Design the block that joins one rotor arm to a drone's hub. Origin: hub centre at foot level; x runs out along the arm.

- Below, a plate has a key at x 65, 25 mm across the arm, 4 wide, 3 high, and M3 screws at x 71.5, y ±7.5.
- The arm is a 12 mm tube, bonded in. Its end centre is at x 53.7, z 29.8, and it rises outward at 10°. A 9.2 mm plug passes out of its inner end.
- On top, at x 68.5, z 46, sits a standoff with an M4 stud 6 mm long and a 3 mm pin reaching 8.5 mm down into the tube.
- Stay within 78 mm radius. A 30 mm wide battery passes along a line through the centre, 30° from the arm.
- A circuit board must lift past; its notch is 18.4 mm wide from x 50.
- A cable connector is tied alongside at z 20.

A knock of 50 N at the motor, 202 mm further out along the tube, bends it with 10.1 N m at x 78. Outdoors. 120 a year.

Socket depth decides this piece. The post alone, from x 60 outward, would hold the tube for 18 mm. A collar reaching in to x 51 gives 24.7 mm. With 10.7 N m at mid-depth, the peak pressure is 6 x 10,700/(12 x 24.7²) = 9 MPa. The collar is 17 mm wide, so the board's notch clears it.

It is printed upright in PETG. The collar's underside slopes at 45° and the socket has a roof of two slopes, so neither needs support. The socket is then drilled to 12.2 mm in a jig at 10°, which leaves 0.1 mm of epoxy round the tube, and a little more in the roof's corners. A 10 mm passage behind the shoulder lets the plug out.

The inner corners are rounded by 1.5 mm, which gives the battery a 31.6 mm opening between neighbouring blocks. The foot has a keyway with 0.15 mm of play a side and two bores for M3 inserts. The bore for the M4 insert opens into the socket for the pin. A small tunnel behind the collar takes the cable tie.

CAD program (OpenSCAD, mm):

```openscad
// Arm block.

$fn = 96;
eps = 0.01;

MOTOR_R = 275;
DECK_Z = 86;
DIHEDRAL = 10;
M3_INSERT = 4;
M3_INSERT_L = 5;
M4_INSERT = 5;
LEAD_IN = 0.5;
PUSH_PLAY = 0.15;
PLATE_R = 78;
PLATE_T = 4;
SCALLOP_R = 34;
SCALLOP_AT = 92;
STANDOFF_AT = 68.5;
// locates a block, and takes the side knocks on its arm
KEY_AT = 65;
KEY_L = 25;
KEY_W = 4;
KEY_H = 3;
BLOCK_IN = 60;
BLOCK_H = 46;
WINDOW_EDGE = 1.5;  // the inner corners are rounded, to pass the largest pack
PIN_DROP = 8.5;
FOOT_SCREWS = [[71.5, -7.5], [71.5, 7.5]];
// lengthens the socket to two diameters
COLLAR_IN = 51;
COLLAR_W = 17;
COLLAR_Z = 21;
COLLAR_CORNER = 2.6;
// for the tie of the motor's connector
TUNNEL_AT = 59;
TUNNEL_Z = 24;
TUNNEL_W = 1.5;
TUNNEL_H = 3.2;
TUBE_D = 12;
TUBE_DROP = 13;
TUBE_WALL = 1;
TUBE_L = 204;
SOCKET_L = 24;
BOND_LINE = 0.1;
SOCKET_D = TUBE_D + 2 * BOND_LINE;
TUBE_BORE = TUBE_D - 2 * TUBE_WALL;
POD_IN = 47;
TUBE_OUT = POD_IN - SOCKET_L;
TUBE_IN = TUBE_OUT + TUBE_L;
// the shoulder in the block
SOCKET = [
    MOTOR_R - TUBE_IN * cos(DIHEDRAL) + TUBE_DROP * sin(DIHEDRAL),
    0,
    DECK_Z - TUBE_IN * sin(DIHEDRAL) - TUBE_DROP * cos(DIHEDRAL) - PLATE_T
];
BLOCK_SOCKET_L = (PLATE_R - SOCKET[0]) / cos(DIHEDRAL);

// The plates' lobe, from the block's inner face outward
module post_outline() {
    intersection() {
        circle(PLATE_R, $fn = 360);
        offset(r = WINDOW_EDGE) offset(delta = -WINDOW_EDGE)
            difference() {
                translate([BLOCK_IN, -BLOCK_IN / 2]) square([PLATE_R, BLOCK_IN]);
                for (a = [-30, 30])
                    rotate(a) translate([SCALLOP_AT, 0]) circle(SCALLOP_R, $fn = 360);
            }
    }
}

// Starts at x = 0, centred on y
module rounded_rectangle(l, w, r) {
    translate([r, r - w / 2])
        offset(r = r) square([l - 2 * r, w - 2 * r]);
}

// A hole that lies in the print: its roof, toward +y, is two slopes and a short bridge
module lying_hole(d) {
    shoulder = d / 2 * sin(45);
    bridge = d / 2 * tan(22.5);
    circle(d = d);
    polygon([[0, 0], [shoulder, shoulder], [bridge, d / 2], [-bridge, d / 2], [-shoulder, shoulder]]);
}

// Collar on the inner face, up to the post's top; its underside slopes so that it prints without support
module collar() {
    difference() {
        translate([COLLAR_IN, 0, 0])
            linear_extrude(BLOCK_H)
                rounded_rectangle(STANDOFF_AT - COLLAR_IN, COLLAR_W, COLLAR_CORNER);
        translate([COLLAR_IN, 0, COLLAR_Z - PLATE_T])
            rotate([0, 45, 0])
                translate([0, 0, -BLOCK_H]) cube(2 * BLOCK_H, center = true);
    }
}

module socket() {
    translate(SOCKET) rotate([0, -DIHEDRAL, 0]) rotate([90, 0, 90]) {
        linear_extrude(2 * SOCKET_L) lying_hole(SOCKET_D);
        translate([0, 0, BLOCK_SOCKET_L])
            cylinder(h = 4, r1 = SOCKET_D / 2, r2 = SOCKET_D / 2 + LEAD_IN, center = true);
        translate([0, 0, -TUBE_BORE])
            linear_extrude(TUBE_BORE + eps) lying_hole(TUBE_BORE);
    }
}

// Tunnel behind the collar for a cable tie
module tunnel() {
    translate([0, 0, TUNNEL_Z - PLATE_T])
        linear_extrude(TUNNEL_H, center = true)
            difference() {
                translate([TUNNEL_AT - COLLAR_CORNER, -COLLAR_W / 2 - TUNNEL_W])
                    square([TUNNEL_W + COLLAR_CORNER, COLLAR_W + 2 * TUNNEL_W]);
                translate([COLLAR_IN, 0])
                    rounded_rectangle(TUNNEL_AT - COLLAR_IN, COLLAR_W, COLLAR_CORNER);
            }
}

module keyway() {
    translate([KEY_AT, 0, -eps])
        linear_extrude(KEY_H + 0.6 + eps)
            hull()
                for (side = [-1, 1])
                    translate([0, side * (KEY_L - KEY_W) / 2]) circle(d = KEY_W + 2 * PUSH_PLAY);
}

difference() {
    union() {
        collar();
        // The post has the outline of the plates' lobe
        linear_extrude(BLOCK_H) post_outline();
    }
    socket();
    // Insert for the standoff; its hole opens into the socket, for the pin
    translate([STANDOFF_AT, 0, BLOCK_H - PIN_DROP - 1])
        cylinder(h = PIN_DROP + 1 + eps, d = M4_INSERT);
    tunnel();
    // Keyway and inserts in the foot
    keyway();
    for (p = FOOT_SCREWS)
        translate([p[0], p[1], -eps]) cylinder(h = M3_INSERT_L + 2 + eps, d = M3_INSERT);
}
```
